Bare solder joints and motor tags sit over the metal floor of a servo's bottom cover. Something has to keep the 7.4 V off that floor.

Use the centre of the cover as origin, x along its length. The floor lies in a tray 37.9 x 17.4 mm. The motor's end cap, 15.8 mm across, is centred at x 8.8 and stands only 0.2 mm above the floor. Rounded corner blocks of the tray come within 8.1 mm of the motor's axis; at the other end, similar blocks fill the corners beyond x -14.25. The board's solder joints lie between x -13.5 and -2, up to 6.4 mm either side of the centre line, and sensor wires loop down to the floor among them.

It must stay put under vibration and warmth, without screws. Annual quantity is 3,000.

With 0.2 mm under the motor, only a film fits. I take self-adhesive PET, 0.1 mm thick in all, which leaves 0.1 mm free. PET insulates far beyond 7.4 V at that thickness, and the adhesive holds it flat where a loose sheet could creep under the motor.

One die-cut piece covers both dangers. Under the board it is a strip 16 mm wide that starts at x -14, just past the last solder joint and just short of the corner blocks, with 2 mm corners. At the motor it ends in a half-round of 8 mm radius about the motor's axis. That covers the whole end cap and still clears the corner blocks by 0.1 mm, so the film is laid in by its round end.

The part in build123d (millimetres):

```python
"""Insulator."""

from collections import namedtuple
from build123d import *

OUTPUT_X = -12
THINNING = 0.02
Gear = namedtuple("Gear", "module teeth shift thinning", defaults=[THINNING])
MOTOR_PINION, LOWER_WHEEL = Gear(0.3, 10, 0.4), Gear(0.3, 57, -0.4, 0.12)  # the gears serve here only to place the motor's axis
TOP_PINION, OUTPUT_GEAR = Gear(0.5, 15, 0.4), Gear(0.5, 28, -0.4)
FILM_T, FILM_X, FILM_W, FILM_R = 0.1, -14, 16, 2


def pitch_r(gear):
    return gear.module * gear.teeth / 2


MIDDLE_X = OUTPUT_X + pitch_r(OUTPUT_GEAR) + pitch_r(TOP_PINION)
MOTOR_X = MIDDLE_X + pitch_r(LOWER_WHEEL) + pitch_r(MOTOR_PINION)

with BuildPart() as film:
    with BuildSketch() as outline:
        with Locations((FILM_X, 0)):
            Rectangle(MOTOR_X - FILM_X, FILM_W, align=(Align.MIN, Align.CENTER))
        fillet(outline.vertices().group_by(Axis.X)[0], FILM_R)
        with Locations((MOTOR_X, 0)):
            Circle(FILM_W / 2)
    extrude(amount=FILM_T)

result = film.part
```
